- Carries a gear and a propeller on a small toy rotor, and takes the lift into the bearings.
- Datum: underside of the lower bush, z up along the axis.
- Two bronze bushes, bore 1.5, outside 3, lie at z 0 to 2 and z 5.3 to 7.3. The shaft goes in from below.
- Gear: moulded, bore 1.11. Its hub rests on the upper bush at z 7.3 and must stop on the shaft 0.3 higher, at the end of a recess 1.56 wide that opens to 1.66 at the bush. It ends at z 9.7.
- Propeller: moulded, with a blind end at z 15.8 when the gear rests on its bush. Its bore is 1.11 in the top 1.4 only, and 1.25 below.
- End play wanted: 0.2.
- Speed: 10,300 rpm in hover, 12,500 at most. Lift is 0.31 N. Torque is 2.7 mN m, or 7.5 with the rotor blocked.
- 400,000 a year.

At 400,000 a year I want a part that is formed, not cut, so the shaft is cold headed from 304 wire and only its journal is ground.

The head, 2.6 mm across and 0.7 mm thick, bears on the lower bush and carries the lift. The journal is 1.46 mm in the 1.5 mm bores and 7.8 mm long. Its upper end is a shoulder that stops the gear, and this length sets the 0.2 mm end play without shims.

Above the shoulder the shaft drops to a straight knurl, 1.2 mm over its crests. That grips both 1.11 mm bores, yet passes through the bushes with 0.15 mm a side, so it cannot score them. Blocked, a 1.1 mm core sees 16 × 7.5 / (π × 1.1³) = 29 MPa, which is low. A side blow to the propeller is the harder case and needs a crash test.

The model, in CadQuery:

```python
"""Rotor shaft, z up. Its origin is the head's upper face, 0.2 under the brief's datum when the gear rests on its bush.
GEAR_Z, LOWER_BUSH_Z and SHAFT_Z are levels in the whole toy, where that datum lies at 18.5."""

import cadquery as cq

GEAR_Z = 26.2
GEAR_HUB_L = 0.4
LOWER_BUSH_Z = 18.5
SHAFT_D, SHAFT_L, HEAD_D, HEAD_H, END_PLAY = 1.46, 16, 2.6, 0.7, 0.2
SHAFT_Z = LOWER_BUSH_Z - END_PLAY
GEAR_SEAT = 0.3  # the journal ends so far inside the gear's hub, which stops on its shoulder and so sets the end play
JOURNAL_L = GEAR_Z - GEAR_HUB_L + GEAR_SEAT - SHAFT_Z
KNURL_D = 1.2

shaft = (
    cq.Workplane("XY")
    .circle(KNURL_D / 2)
    .extrude(SHAFT_L)
    .faces(">Z")
    .edges()
    .chamfer(0.2)
    .union(cq.Workplane("XY").circle(SHAFT_D / 2).extrude(JOURNAL_L))
    .union(cq.Workplane("XY").circle(HEAD_D / 2).extrude(-HEAD_H))
    .faces("<Z")
    .edges()
    .fillet(0.2)
)

result = shaft
```
